Along both upright sides of a gantry robot's tooling beam, welding tools and grippers are bolted on and swapped, and each of the twelve places on a beam needs a true mounting face: 144 a year. The beam's tubes are 200 mm high with a 5 mm wall and a 12 mm corner radius, and after welding their sides are neither straight nor in line. A single place may have to hold the whole load, 5 kN downward, and a tool should return to its old position without being measured in again.

The tube's side is too thin to thread and too uneven to locate on. A flat bar pad solves both. It is S235, which welds easily, sawn to 300 x 110 mm. At 110 mm high it fits on the flat between the tube's corner radii.

All pads are faced after welding, in one setting with the beam, down to 15 mm. That brings them into line with each other.

A horizontal slot, 14 mm wide and 4 mm deep, runs the full length. A key in the tool rests in it and carries the weight: 5000 / (4 x 300) = 4 MPa. The screws then carry no weight, only the tool's tilt. A 10 mm dowel hole in the middle fixes the tool lengthwise, so it comes back to its place. Four M10 threads on 240 x 70 mm have the full 15 mm of depth, 1.5 diameters.

CAD program (build123d, mm):

```python
"""Tool pad."""

from collections import namedtuple
from build123d import *

Plate = namedtuple("Plate", "x y t")
ON_BASE = (Align.CENTER, Align.CENTER, Align.MIN)
HANGING = (Align.CENTER, Align.CENTER, Align.MAX)


def grid(pitch_x, pitch_y, count_x=2, count_y=2, centre=(0, 0)):
    return [(centre[0] + (i - (count_x - 1) / 2) * pitch_x, centre[1] + (j - (count_y - 1) / 2) * pitch_y) for i in range(count_x) for j in range(count_y)]


DOWEL = 10
TOOL_PAD = Plate(300, 110, 15)
TOOL_KEYWAY, TOOL_PAD_HOLES = (14, 4), grid(240, 70)  # threads for the tooling, and a dowel hole in the middle


def holes(d, points, depth=None):
    with Locations(*points):
        Hole(d / 2, depth)


with BuildPart() as part:
    Box(*TOOL_PAD, align=ON_BASE)
    with Locations((0, 0, TOOL_PAD.t)):
        Box(TOOL_PAD.x, *TOOL_KEYWAY, align=HANGING, mode=Mode.SUBTRACT)
    holes(10, TOOL_PAD_HOLES)
    Hole(DOWEL / 2)

result = part.part
```
